- Upper or lower bar of a framed cabinet door in country style, 360 wide and 430 high.
- It meets a stile of the same section at each end, and the moulding must run round the corners unbroken.
- It holds a 3 mm panel whose edge lies 60.75 mm in from the door's outer edge and whose rear face is 4.5 mm in front of the door's back.
- Both bars of a door should be the same piece.
- The door hangs from one stile; 100 N may press down on the other while it stands open.
- Painted, heated rooms. Need: 1,600 a year.

An unbroken moulding means mitres. The bar is 360 mm long on its outer edge and cut at 45° at both ends, symmetrical, so it serves at top and bottom.

It is routed from 18 mm MDF, 68 wide. From outside in, the face has a small ogee, a flat, a quirk 3 mm wide and 1.5 deep, and a hollow of 10 mm radius that steps down 6 mm to the panel. The panel's groove is 3.2 wide and 8 deep, leaving 0.2 mm for glue and more than 4 mm of wood on either side.

A glued mitre in MDF needs help, so each has two 6 mm dowels square to the cut, 16 deep. The glued panel braces the frame: 100 N over its 294 mm of visible height is only 0.11 MPa of shear.

CAD program (FreeCAD, mm):

```python
"""Door rail."""

import math

import FreeCAD as App
import Part
from FreeCAD import Vector

FRAME = 18
SHEET = 3
DOWEL_D = 6
DOWEL_L = 30
DOOR_W = 360
MEMBER_W = 68
OGEE_R, OGEE_COVE_R, OGEE_DROP = 5, 3, 2
QUIRK_Y, QUIRK_D = 50.5, 3
HOLLOW_Y, HOLLOW_R, HOLLOW_DEPTH = 65, 10, 6
GROOVE_Z, GROOVE_W, GROOVE_DEPTH = 4.5, SHEET + 0.2, 8  # the panel is glued in
MITRE_DOWEL_Y = (24, 44)
BOTH = (-1, 1)


def cove_run(depth, radius):
    """Half the width of a cove where it meets the face."""
    return math.sqrt(radius**2 - (radius - depth) ** 2)


def mitre_dowels(length, end):
    """The axis and the places of the two dowels in one mitre."""
    return Vector(end, 1, 0), [Vector(end * (length / 2 - y), y, FRAME / 2) for y in MITRE_DOWEL_Y]


length = DOOR_W
shoulder = FRAME - OGEE_DROP
hollow_floor = FRAME - HOLLOW_DEPTH


def profile_point(y, z):
    """A point of the section at the left end of the rail."""
    return Vector(-length / 2, y, z)


cove_mid = profile_point(
    OGEE_R + OGEE_COVE_R * math.sin(math.radians(30)),
    shoulder + OGEE_COVE_R * (1 - math.cos(math.radians(30))),
)
hollow_mid = profile_point(
    HOLLOW_Y - HOLLOW_R * math.sin(math.radians(30)),
    hollow_floor + HOLLOW_R * (1 - math.cos(math.radians(30))),
)

ogee_start = profile_point(0, shoulder - OGEE_R)
ogee_mid = profile_point(OGEE_R * (1 - math.sqrt(0.5)), shoulder - OGEE_R * (1 - math.sqrt(0.5)))
ogee_end = profile_point(OGEE_R, shoulder)
cove_end = profile_point(OGEE_R + cove_run(OGEE_DROP, OGEE_COVE_R), FRAME)
quirk_start = profile_point(QUIRK_Y - QUIRK_D / 2, FRAME)
quirk_mid = profile_point(QUIRK_Y, FRAME - QUIRK_D / 2)
quirk_end = profile_point(QUIRK_Y + QUIRK_D / 2, FRAME)
hollow_start = profile_point(HOLLOW_Y - cove_run(HOLLOW_DEPTH, HOLLOW_R), FRAME)
hollow_end = profile_point(HOLLOW_Y, hollow_floor)

edges = [
    Part.Arc(ogee_start, ogee_mid, ogee_end).toShape(),
    Part.Arc(ogee_end, cove_mid, cove_end).toShape(),
    Part.LineSegment(cove_end, quirk_start).toShape(),
    Part.Arc(quirk_start, quirk_mid, quirk_end).toShape(),
    Part.LineSegment(quirk_end, hollow_start).toShape(),
    Part.Arc(hollow_start, hollow_mid, hollow_end).toShape(),
]
edges += Part.makePolygon([
    hollow_end,
    profile_point(MEMBER_W, hollow_floor),
    profile_point(MEMBER_W, GROOVE_Z + GROOVE_W),
    profile_point(MEMBER_W - GROOVE_DEPTH, GROOVE_Z + GROOVE_W),
    profile_point(MEMBER_W - GROOVE_DEPTH, GROOVE_Z),
    profile_point(MEMBER_W, GROOVE_Z),
    profile_point(MEMBER_W, 0),
    profile_point(0, 0),
    ogee_start,
]).Edges
member = Part.Face(Part.Wire(edges)).extrude(Vector(length, 0, 0))

# mitred ends
plan = Part.Face(
    Part.makePolygon([
        Vector(-length / 2, 0, 0),
        Vector(length / 2, 0, 0),
        Vector(length / 2 - MEMBER_W, MEMBER_W, 0),
        Vector(-length / 2 + MEMBER_W, MEMBER_W, 0),
        Vector(-length / 2, 0, 0),
    ])
).extrude(Vector(0, 0, FRAME))
member = member.common(plan)

for end in BOTH:
    axis, points = mitre_dowels(length, end)
    for point in points:
        bore = Part.makeCylinder(DOWEL_D / 2, DOWEL_L / 2 + 1, point, axis * -1)
        member = member.cut(bore)

result = member
Part.show(result)
```
